Four camera batteries stand upright round the column of a flying dolly, each on a dock that needs a support between two horizontal decks; with four to a dolly, 48 are made a year. Taking the support's centre as datum, the decks lie 52 mm above and below and are screwed to it by M3 screws 25 mm to either side, and the 70 x 100 mm dock is held on its outer face by four M3 screws at 27 mm sideways and 34 mm up and down. The dock's lead leaves its back 14 mm above centre and must reach the space inside; the 0.8 kg battery hangs 47 mm out from the face and is pushed down with perhaps 100 N as it latches, and the four together carry about 1 kg of upper deck, all under a rain hood.

Dock and decks meet at right angles, and one flat plate with threads in its face and edges joins them without brackets. I cut it from 6 mm 6061, 70 mm wide and exactly 104 mm high, since that height spaces the decks. An M3 thread in the edge leaves 1.5 mm of metal on each side, which is why the plate is no thinner.

The loads are small. The battery's overhang makes 0.8 x 9.81 x 47 = 370 Nmm. Latching puts 25 N down on each dock screw and, at the same 47 mm, adds 100 x 47 = 4700 Nmm. The sum of 5070 Nmm pulls each upper dock screw with about 5070 / 68 / 2 = 37 N. Were it all to bend the two bars beside a window at the dock's threads, where they have 2 x 13 x 6² / 6 = 156 mm³, it would make 33 MPa, and 6061-T6 yields at about 275 MPa. So the middle can go: a window of 38 x 80 mm saves weight and lets the lead straight through.

It leaves side bars 16 mm wide, with the dock's threads on their centre lines. The edge threads stand in line with the same bars and end short of the window, so they have full metal round them.

CAD program (CadQuery, mm):

```python
"""Battery wall. Y is up, and the dock lies on the face toward +Z."""

import math
import cadquery as cq


def corners(x, y, about=(0, 0)):
    return [(about[0] + i * x, about[1] + j * y) for i, j in ((1, 1), (-1, 1), (-1, -1), (1, -1))]


def pair(x, y=0):
    return [(x, y), (-x, y)]


PITCH = {2: 0.4, 2.5: 0.45, 3: 0.5, 4: 0.7, 5: 0.8, 6: 1.0, 8: 1.25}
WALL_W = 70
WALL_H = 104
WALL_T = 6
WALL_SCREWS = 25
DOCK_SCREWS = corners(27, 34)


def top(z):
    return cq.Workplane("XY").workplane(offset=z)


def drill(body, face, spots, d, depth):
    """Holes from a face downward, or upward for a negative depth."""
    return body.cut(face.pushPoints(spots).circle(d / 2).extrude(-depth))


def tap(body, face, spots, d, depth):
    """Blind threads, drilled three pitches deeper."""
    body = drill(body, face, spots, d, depth)
    return drill(body, face, spots, d - PITCH[d], depth + math.copysign(3 * PITCH[d], depth))


window = cq.Workplane("XY").box(38, 80, WALL_T).edges("|Z").fillet(10)
part = cq.Workplane("XY").box(WALL_W, WALL_H, WALL_T).cut(window)
part = drill(part, top(WALL_T / 2), DOCK_SCREWS, 3, WALL_T)
for side in (1, -1):
    end = cq.Workplane("XZ").workplane(offset=side * WALL_H / 2)
    part = tap(part, end, pair(WALL_SCREWS), 3, side * 8)

result = part
```
